This is a corner leg of an indoor upholstered stool; this hand stands front right and back left, so 1,200 are needed a year. The datum is the top of its inner edge.

- In the leg's plane, the inner edge runs down and outward at 5.8° and the outer edge at 3°. The top outer corner is 52 mm out and 8 mm up. The whole plane leans 4°.
- A side rail, 22 mm thick, 40 mm high and flush on both faces, has an 8 x 28 mm tenon, 22 mm long, centred 24 mm down the inner edge.
- A low rail, also 22 mm thick and 42 mm high, has an 8 x 32 mm tenon, 25 mm long, centred 366 mm down.
- An end rail, 25 mm thick, 40 mm high and flush with the outer edge, meets the inner face with two 6 x 28 mm tenons, 17 mm long, centred 8 and 20 mm in from the outer edge and 12 to 40 mm down it. The thicknesses and widths of all these tenons are nominal: each is cut 0.1 mm smaller.
- A 5 mm glide with a 3 x 25 mm screw goes under the foot; the floor is 440 mm below the top outer corner.
- A sitter's backward push, across the leg's plane, puts 41 N·m into the end-rail joint.

The rails are flush on both faces, so the leg is 22 mm thick. I choose acacia with the grain running down the leg, cut to outline and mortised on a CNC router, with the mortise corners squared by chisel.

The given edges make it taper from 52 mm to 31 mm. Each mortise is 1 mm deeper than its tenon, for glue. The end-rail pair is therefore 18 mm deep and leaves 4 mm of wood outside. Between that pair and the side-rail mortise more than 4 mm remains, so they don't break into each other. Above the side-rail mortise there are 10 mm of wood.

The weakest section is beside the twin mortises. About 38 mm of width is left there, hollowed only at mid-thickness by the side-rail mortise, where bending stress is low. The 41 N·m gives about 41,000 / (38 x 22² / 6) = 13 MPa, which is low for acacia.

The foot is cut parallel to the floor, with a 2.1 mm pilot, 22 mm deep, for the glide. The 1 mm edge chamfers stop at the joints, so the shoulders close without a gap.

The model, in CadQuery:

```python
"""Right leg.

The origin is the top of the inner edge, midway through the thickness. Here that edge runs
straight down -Y; X points toward the outer edge and Z toward the outer face.
"""

from math import cos, radians, sin, sqrt
import cadquery as cq

LENGTH, WIDTH, HEIGHT = 425, 340, 440  # over the frame's top corners
SPLAY, LEAN = 3, 4  # degrees: the legs' outer edges lengthwise, the side frames crosswise
STOCK, END_T = 22, 25  # thickness of the side frames, and of the end rails
EASE = 1  # chamfer on the edges that a hand meets
SADDLE_R, RAIL_H = 1250, 40
LEG_TOP, TAPER = 52, 2.8  # width at the top, degrees
STRETCHER_H, STRETCHER_Z = 42, 48  # its height, and its lower edge above the floor
GLIDE_H = 5
TENON_T = 8
GLUE_ROOM = 1
RAIL_TENON, END_TENON, STRETCHER_TENON = (28, 22), (28, 17), (32, 25)  # width and length
RAIL_TENON_DROP = 24  # its middle below the leg's top
TWIN_T, TWIN_PITCH, TWIN_AT = 6, 12, 14  # an end rail has twin tenons, their middle so far in from its outer face
GLIDE_PILOT_D = 2.1
GLIDE_PILOT_DEPTH = 22


def rise(x, radius):
    """Height of an arc above its lowest point."""
    return radius - sqrt(radius**2 - x**2)


def meet(plane, start, direction):
    """The point where a line meets a plane."""
    return start + direction * (plane.zDir.dot(plane.origin - start) / plane.zDir.dot(direction))


DIP = rise(LENGTH / 2, SADDLE_R)
FRAME = cq.Location((0, -WIDTH / 2, HEIGHT), (1, 0, 0), 90 - LEAN) * cq.Location((0, 0, -STOCK / 2))
STRETCHER_Y = STRETCHER_H / 2 - (HEIGHT - STRETCHER_Z) / cos(radians(LEAN))
LEG_Y = rise(LENGTH / 2 - LEG_TOP, SADDLE_R) - DIP
IN_FRAME = cq.Location((LENGTH / 2 - LEG_TOP, LEG_Y, 0), (0, 0, 1), SPLAY + TAPER)
LEG = FRAME * IN_FRAME
LEG_CORNER = cq.Vector((IN_FRAME**-1 * cq.Location((LENGTH / 2, 0, 0))).toTuple()[0])
INNER_EDGE = cq.Vector(0, -1, 0)  # directions, down the leg
OUTER_EDGE = cq.Vector(-sin(radians(TAPER)), -cos(radians(TAPER)), 0)
BACK = cq.Vector(0, 0, -STOCK / 2)
FOOT = cq.Plane(LEG**-1 * cq.Location((0, 0, GLIDE_H)))
HEEL = meet(FOOT, cq.Vector(0, 0, 0), INNER_EDGE)
TOE = meet(FOOT, LEG_CORNER, OUTER_EDGE)
SOLE = cq.Plane((HEEL + TOE) * 0.5, FOOT.xDir, FOOT.zDir)
STRETCHER_DROP = (LEG_Y - STRETCHER_Y) / cos(radians(SPLAY + TAPER))
FREE_EDGES = [(RAIL_H + EASE, STRETCHER_DROP - STRETCHER_H / 2 - EASE), (STRETCHER_DROP + STRETCHER_H / 2 + EASE, HEIGHT)]  # between the joints


def make_right_leg():
    leg = (
        cq.Workplane("XY")
        .polyline([(0, 0), (0, -HEIGHT), (LEG_CORNER + OUTER_EDGE * HEIGHT).toTuple()[:2], LEG_CORNER.toTuple()[:2]])
        .close()
        .extrude(STOCK / 2, both=True)
        .edges(">X or (>Z and (>>X[-2] or >>Y[-2]))")
        .chamfer(EASE)
    )

    stopped = [(cq.Vector(0, -top, side * STOCK / 2), INNER_EDGE, end - top) for top, end in FREE_EDGES for side in (1, -1)]
    stopped += [
        (LEG_CORNER + OUTER_EDGE * (RAIL_H + EASE) + BACK, OUTER_EDGE, HEIGHT),
        (BACK - LEG_CORNER.normalized() * EASE, LEG_CORNER, LEG_CORNER.Length - END_T + EASE),
    ]
    for start, direction, length in stopped:  # chamfers that stop at the joints
        leg = leg.cut(cq.Workplane(cq.Plane(start, (0, 0, 1), direction)).polygon(4, 2 * EASE).extrude(length))

    leg = leg.cut(cq.Workplane(SOLE).rect(2 * LEG_TOP, 2 * LEG_TOP).extrude(-STOCK))

    for drop, (width, length) in ((RAIL_TENON_DROP, RAIL_TENON), (STRETCHER_DROP, STRETCHER_TENON)):
        leg = leg.cut(cq.Workplane("YZ", origin=(0, -drop, 0)).rect(width, TENON_T).extrude(length + GLUE_ROOM))

    width, length = END_TENON
    twin_mortises = (
        cq.Workplane(cq.Plane(LEG_CORNER + BACK, OUTER_EDGE, (0, 0, 1)))
        .center(RAIL_H / cos(radians(LEAN)) - width / 2, -TWIN_AT)  # down to the rail's underside
        .rarray(1, TWIN_PITCH, 1, 2)
        .rect(width, TWIN_T)
        .extrude(length + GLUE_ROOM)
    )
    leg = leg.cut(twin_mortises)

    return leg.cut(cq.Workplane(SOLE).circle(GLIDE_PILOT_D / 2).extrude(GLIDE_PILOT_DEPTH))


result = make_right_leg()
```
